Above the sample plate of a DNA-testing instrument hangs a platen at 105 °C. Design the sliding housing that carries it and leads light down to the wells. Datum: plate centre, at the guide grooves' lower face; x to the rear, y left, in mm.

- Grooves: 3.4 high, floors 198 apart, faces 186 apart. For cleaning, the housing slides 120 back by hand.
- Front panel at x -83; a sprung latch with a 10 x 22 base at x -47.5, z 3 hooks onto it.
- Platen: top at z -17, on four 5 mm shoulder screws at (±36, ±70) with springs round them. They push the housing up with up to 170 N in all. The platen must shift 0.5 sideways and rise at most 4.
- A foil heater, 73 x 109, lies on the platen. Its two leads, 1.6 thick, leave it at (36, -50) and (-14, -54). A cable tie through the housing at (49, -50) holds the platen's wiring.
- Light: keep 69 x 105 clear, and shut out stray light up to a felt seal at z 62.
- A sensor at (0, -93, 24), which looks left with a range of 10, must see the housing only when it is forward.
- A cut-out limits the platen to 130 °C.
- 1,200 a year.

The housing must stay stiff near a platen that a fault can take to 130 °C, and it combines a slide, a light shaft and a spring seat. One moulding in glass-filled PBT does this.

Its base is a 3 mm plate, 138 x 197 mm, whose edges run in the grooves. The springs push up at y ±70 and the guides hold it near ±96, so the plate bends with 85 x 26 = 2,200 N mm. Two cross ribs 12 mm high make it about ten times stiffer and keep the stress near 8 MPa.

The shaft is at least 75 x 111 mm inside, clear of the light. It ends 0.2 mm below the felt, so it slides freely until clamping lifts it. Below, it reaches to z -13, to stop the platen after 4 mm. Closed all round, this rim would grip the heater's 1.6 mm leads against the platen after only 2.4 mm. Two notches, 4 mm wide and 3 mm high, at (39, -50) and (-14, -57) let the leads through and leave the platen its full 4 mm.

The screw holes are 6 mm for 5 mm shoulders, which gives the 0.5 mm shift. A flag 6 mm wide faces the sensor only in the forward position. Two upright ribs at the front serve as finger grips.

The part in build123d (millimetres):

```python
"""Heated cover housing."""

from math import radians, tan
from build123d import *

WIDTH = 340
COVER_T = 1.5
SEAM = 0.5
DRAFT = 1
FINE_DRAFT = 0.6
KEYHOLE_Z = 310
SHEET = 2
DECK_Z = 260
LINER_X = -26.7
LATCH_REACH = 38
LATCH_T = 3
ARM_T = 2.6
PLAY = 0.5
WELL_X = 85
TRAY_W = 180
TONGUE_W = 197
TONGUE_T = 3
BLOCK_W = 74
BLOCK_L = 110
LID_Z = 195
LID_BACK = 55
PLATEN_Z = 172
PLATEN_T = 6
PLATEN_FLOAT = 4
TIE_X, TIE_Y, TIE_HOLES, FLAG_H, FELT_T = 49, -50, 8, 28, 3
STANDOFF = 12
BACK = (1, 0, 0)
LEFT = (0, 1, 0)
UP = (0, 0, 1)
DOWN = (0, 0, -1)
STAND = (Align.CENTER, Align.CENTER, Align.MIN)
CUT = Mode.SUBTRACT


def facing(way, *points):
    return [Plane(p, x_dir=LEFT if way[0] else BACK, z_dir=way).location for p in points]


def grid(place, dx, dy, nx=2, ny=2):
    return [place * Pos(dx * (i - (nx - 1) / 2), dy * (j - (ny - 1) / 2)) for i in range(nx) for j in range(ny)]


FLIP = Rot(180, 0, 0)
AT_LID = Pos(WELL_X, 0, LID_Z)
AT_TIE = Pos(TIE_X, TIE_Y, TONGUE_T)
LATCHES = [*facing(LEFT, (LINER_X - PLAY + LATCH_REACH, STANDOFF + COVER_T + SEAM - WIDTH / 2, KEYHOLE_Z)), Pos(LATCH_REACH - PLAY, 0, LID_Z + TONGUE_T)]
PLATEN_SCREWS = grid(Pos(0, 0, PLATEN_T), 72, 140)
LATCH_SCREWS = grid(Pos(0, 0, LATCH_T), 0, 12, 1)


def pad(w, l, z0, z1, r=0, draft=0, at=(Pos(),), mode=Mode.ADD):
    """A rectangle at z0, extruded to z1; draft narrows it on the way."""
    with BuildPart() as one:
        with BuildSketch(Plane((0, 0, z0), BACK, UP if z1 > z0 else DOWN)):
            RectangleRounded(w, l, r) if r else Rectangle(w, l)
        extrude(amount=abs(z1 - z0), taper=draft)
    add([p * one.part for p in at], mode=mode)


def peg(d, z0, z1, draft=0, at=(Pos(),), mode=Mode.ADD):
    """A circle at z0, extruded to z1; draft narrows it on the way."""
    h = abs(z1 - z0)
    with Locations(*[p * Pos(0, 0, z0) * (Pos() if z1 > z0 else FLIP) for p in at]):
        Cone(d / 2, d / 2 - h * tan(radians(draft)), h, align=STAND, mode=mode) if draft else Cylinder(d / 2, h, align=STAND, mode=mode)


def holes(d, places, depth=7):
    peg(d, 0, -depth, at=places, mode=CUT)


def latch_room():
    """The room under the finger that keeps the latch from being bent too far."""
    with BuildPart() as room:
        pad(8, 11, 0, TONGUE_T + ARM_T + 3.4, draft=3, at=[Pos(SHEET - WELL_X + 3, 2)])
    return room.part


front, w, l = SHEET - WELL_X, BLOCK_W + 2, BLOCK_L + 2
top, low = DECK_Z - FELT_T - 0.2 - LID_Z, PLATEN_Z + PLATEN_T + PLATEN_FLOAT - LID_Z
latch = [AT_LID.inverse() * LATCHES[1] * p for p in LATCH_SCREWS]
with BuildPart() as housing:
    pad(LID_BACK - front, TONGUE_W, 0, TONGUE_T, 3, at=[Pos((LID_BACK + front) / 2, 0)])
    pad(w + 6, l + 6, TONGUE_T, top, 5, FINE_DRAFT)  # light shaft; the clamped plate lifts it against the felt
    pad(w + 5, l + 5, 0, low, 4.5, FINE_DRAFT)
    pad(2.2, TRAY_W, TONGUE_T, 15, draft=FINE_DRAFT, at=grid(Pos(), 54, 0, 2, 1))
    pad(2.4, 50, TONGUE_T, 18, draft=FINE_DRAFT, at=grid(Pos(front + 8, 0), 0, 90, 1))  # finger grips
    pad(6, 2.6, TONGUE_T, FLAG_H, draft=FINE_DRAFT, at=[Pos(0, 2 - TRAY_W / 2)])  # the sensor sees this flag only with the cover forward
    pad(6, 13, TONGUE_T, 12, draft=FINE_DRAFT, at=[Pos(front + 3, 4.5)])
    add(latch_room(), mode=CUT)
    pad(w + 1, l + 1, top, low, 3, FINE_DRAFT, mode=CUT)
    pad(4, 4, low, low + 3, draft=FINE_DRAFT, at=[Pos(39, -50), Pos(-14, -57)], mode=CUT)  # let the heater's leads out under the rim
    peg(6.5, -LATCH_T - TONGUE_T, -11, DRAFT, latch)
    holes(2.3, latch, 11)
    holes(6, PLATEN_SCREWS)  # 0.5 mm of room round the shoulders lets the platen shift
    holes(3.5, grid(AT_TIE, 0, TIE_HOLES, 1))

result = housing.part
```
